A long front cover that keeps silicone and fingers off the rails and belt of a robot's bridge. Measure from the bridge's centre line, x along it and v up, and forward from the posts' front faces.

- The posts stand at x ±325 to ±355, with M3 threads at x ±346, v ±22.
- A carriage runs the whole way between the posts. Its plate passes 1.5 mm behind the posts' front faces, and its two ribs pass at v ±39.5 and outward.
- The unit on those ribs passes 7 mm ahead of the posts' faces, so nothing may reach that far.
- It carries only its own weight.
- It is seen from the front and wiped clean.
- 300 a year.

The cover has to be long, straight and thin, with the same section throughout, so it is extruded, sawn to 704 mm, drilled and anodised.

At 77 mm high it leaves 1 mm to each rib. It is 5 mm thick, which leaves 2 mm to the unit passing in front. The four M3 screws are countersunk to keep that gap, and they sit where the section has its full 5 mm. The front edges are rounded down to 1.5 mm. A 2 mm deep recess along the middle of the back takes out 68 mm² of metal.

It is held only at its ends, where the screws draw it flat against the posts, so it bends as a beam clamped at both ends of the 650 mm between them. With 550 mm⁴ of section and aluminium's 69,000 N/mm², a push of 192 × 69,000 × 550 × 1.5 / 650³, about 40 N, at the middle bends it 1.5 mm, enough to touch the carriage if that stands there. It keeps drips out, but nobody should lean on it.

The model, in build123d:

```python
"""X cover."""

from build123d import *

CLEAR = {3: 3.4, 4: 4.5, 5: 5.5, 6: 6.6, 8: 9.0}  # ISO 273, medium
HIGH = (Align.CENTER, Align.CENTER, Align.MAX)
BOTH = (-1, 1)
COVER_W, COVER_T, COVER_SCREWS = 77, 5, 44  # the robot's vertical axis, Z, has a shorter cover of the same profile
X_COVER_L, X_COVER_SCREW = 704, 346


def bore(d, depth):
    Cylinder(d / 2, depth, align=HIGH, mode=Mode.SUBTRACT)


def countersink(m, depth):
    rim = round(1.12 * m + 0.04, 1)  # ISO 10642
    bore(CLEAR[m], depth)
    Cone(0, rim, rim, align=HIGH, mode=Mode.SUBTRACT)


def cover_section():
    edge = COVER_W / 2
    with BuildSketch(Plane.YZ) as section:
        with BuildLine():
            Polyline((edge - 9, COVER_T), (0, COVER_T), (0, 2), (16, 2), (18, 0), (edge, 0), (edge, 1.5))
            TangentArc((edge - 9, COVER_T), (edge, 1.5), tangent=(1, 0))
        make_face()
        mirror(about=Plane.YZ)
    return section.sketch


def cover_screws(span):
    return [(s * span / 2, k * COVER_SCREWS / 2, COVER_T) for s in BOTH for k in BOTH]


length = X_COVER_L
span = 2 * X_COVER_SCREW

with BuildPart() as cover:
    extrude(cover_section(), amount=length / 2, both=True)
    with Locations(*cover_screws(span)):
        countersink(3, COVER_T)

result = cover.part
```
